This shaft joins a frameless motor's rotor to a ball screw that raises a robot arm. Heights are from the ball screw's shoulder.

- Ball screw: 10 mm journal up to 30 mm, with an M5 thread in its end.
- Thrust bearing on the journal: 0 to 14.3 mm. The shaft must clamp its inner ring against the shoulder.
- Rotor: 30 mm bore, 21 to 40 mm, bonded. The stator round it has a 36.6 mm bore.
- Rear bearing: 15 mm bore, 42 to 47 mm.
- Brake hub, then encoder hub: 14 mm bores, pressed on from behind, the first starting at 49.4 mm. The shaft ends near 60 mm.
- Peak torque 1.75 Nm. Peak thrust 3.3 kN either way; in one direction it passes through this shaft.
- About 850 rpm, often reversing, so low inertia counts.
- 20 a year.

Every neighbour is round and on one axis, so the shaft is turned, in 7075-T6 for low inertia with good strength.

A 10.04 mm bore takes the journal with room for retaining compound. Behind it a 6 mm web, with a 5.5 mm hole, takes an M5 screw into the journal's end. The web starts at 31 mm, 1 mm past the journal, so the screw pulls the shaft's front face hard onto the bearing. When the thrust reverses, up to 3.3 kN goes through the 15 mm nose on top of the screw's clamp, which is about 6 kN for an M5 of class 8.8. The nose's chamfered face has 81 mm²: 9,300 / 81 = 115 MPa, well under the yield of 7075-T6, about 500 MPa.

A collar of 32 mm stops the rotor at 21 mm and clears the stator by 2.3 mm. From there every seat steps down toward the rear: 29.96 mm for the bonded rotor, 15.01 mm for the bearing and 14.04 mm for the pressed hubs. These parts all go on from behind. An 11 mm rear bore lets the screw and its key in and saves mass.

The part in build123d (millimetres):

```python
"""Lift shaft."""

from math import radians, tan
from typing import NamedTuple
from build123d import *

PRESS = 0.02  # the seat of the pressed hubs is twice this over their bores
GLUE = 0.04  # a bonded part is this much under its seat
TIGHT = 0.01  # the rear bearing's seat is this much over its bore
LEAD_IN = 0.5


class Unit(NamedTuple):
    gear_d: float
    gear_l: float
    nose_d: float
    out_d: float
    case_pcd: float
    case_count: int
    out_pcd: float
    out_m: int
    out_count: int
    stator_d: float
    stator_bore: float
    stator_l: float
    rotor_bore: float
    outer_d: float
    front: float
    back: float
    room_d: float
    cap_pcd: float

    @property
    def stator_z(self):
        return self.gear_l + 7

    @property
    def plate_z(self):
        return self.stator_z + self.stator_l + 1


YAW = Unit(70, 30, 56, 48, 64, 12, 34, 5, 8, 50, 36.6, 23, 30, 80, 3, 102, 68, 74)
SHAFT_D, SHAFT_END, SHAFT_BORE, SHAFT_SHOULDER = 15, 14, 11, 17.4
ROTOR_BEARING = (15, 24, 5)
THRUST_BEARING = (10, 30, 14.3)
REAR_BEARING_Z = -1
BRAKE_HUB = (6.4, 11.9)
SHAFT_TAIL = 16.5
LIFT_STATOR_Z = 19
LIFT_PLATE_Z = LIFT_STATOR_Z + YAW.stator_l + 1
JOURNAL_L = 30
PITCH = {2.5: 0.45, 3: 0.5, 4: 0.7, 5: 0.8, 6: 1, 8: 1.25}
CLEARANCE = {2.5: 2.9, 3: 3.4, 4: 4.5, 5: 5.5, 6: 6.6, 8: 9}
POINT = tan(radians(31))  # height of a drill's point over its radius


def spun(profile):
    """A solid of revolution about z from (radius, z) points."""
    return Solid.revolve(Face(Wire.make_polygon([(r, 0, z) for r, z in profile])), 360, Axis.Z)


def hole_shape(h):
    r, edge = h.d / 2, (h.sink - h.d) / 2
    start = -0.4 * h.through
    if h.recess[0]:
        mouth = [(h.recess[0] / 2, start), (h.recess[0] / 2, h.recess[1]), (r, h.recess[1])]
    else:
        mouth = [(h.sink / 2, 0), (r, edge)] if h.sink else [(r, 0)]
    end = [(r, h.depth), (0, h.depth)]
    if h.kind == "tapped" and not h.through:
        core, deep = r - PITCH[h.d] / 2, h.depth + 2 * PITCH[h.d]
        end = [(r, h.depth), (core, h.depth), (core, deep), (0, deep + core * POINT)]
    elif h.kind == "reamed" and not h.through:
        end = [(r, h.depth + 1.2), (0, h.depth + 1.2 + r * POINT)]
    return spun([(0, mouth[0][1]), *mouth, *end])


def drill(holes):
    for h in holes:
        add([Plane(mouth, z_dir=h.along) * hole_shape(h) for mouth in h.mouths], mode=Mode.SUBTRACT)


def outline(points):
    """A face through (x, y) or (x, y, corner radius) points."""
    face = Face(Wire.make_polygon([p[:2] for p in points]))
    face = face if face.normal_at().Z > 0 else Face(Wire.make_polygon([p[:2] for p in points[::-1]]))
    for x, y, *radius in points:
        if radius:
            face = face.fillet_2d(radius[0], [face.vertices().sort_by_distance((x, y, 0))[0]])
    return face


def shaft_tail(plate_z, seat_r):
    """From the rotor's seat back: bearing shoulder and seat, and the end that brake hub and encoder ring are pressed onto, against a shoulder."""
    journal, end, bearing, hub = (SHAFT_D + TIGHT) / 2, (SHAFT_END + 2 * PRESS) / 2, plate_z + REAR_BEARING_Z, plate_z + BRAKE_HUB[0]
    return [(seat_r, bearing - 1.5), (SHAFT_SHOULDER / 2, bearing - 0.5), (SHAFT_SHOULDER / 2, bearing), (journal, bearing), (journal, bearing + ROTOR_BEARING[2]), (journal - 0.1, hub), (end, hub),
            (end, plate_z + SHAFT_TAIL - 0.3), (end - 0.3, plate_z + SHAFT_TAIL), (SHAFT_BORE / 2, plate_z + SHAFT_TAIL)]


def rotor_span(stator_z, stator_l):
    return stator_z + 2, stator_z + stator_l - 2


def lift_shaft_profile():
    seat_r, rotor, front, journal = (YAW.rotor_bore - GLUE) / 2, rotor_span(LIFT_STATOR_Z, YAW.stator_l)[0], THRUST_BEARING[2], (THRUST_BEARING[0] + GLUE) / 2
    web = (JOURNAL_L + 1, JOURNAL_L + 7)
    return [(journal + LEAD_IN, front), (7.5, front), (7.5, rotor - 2), (seat_r + 1, rotor - 2), (seat_r + 1, rotor), (seat_r, rotor), *shaft_tail(LIFT_PLATE_Z, seat_r),
            (SHAFT_BORE / 2, web[1]), (CLEARANCE[5] / 2, web[1]), (CLEARANCE[5] / 2, web[0]), (journal, web[0]), (journal, front + LEAD_IN)]


profile = lift_shaft_profile()
holes = ()

with BuildPart() as part:
    with BuildSketch(Plane.XZ):
        add(outline(profile))
    revolve(axis=Axis.Z)
    drill(holes)

result = part.part
```
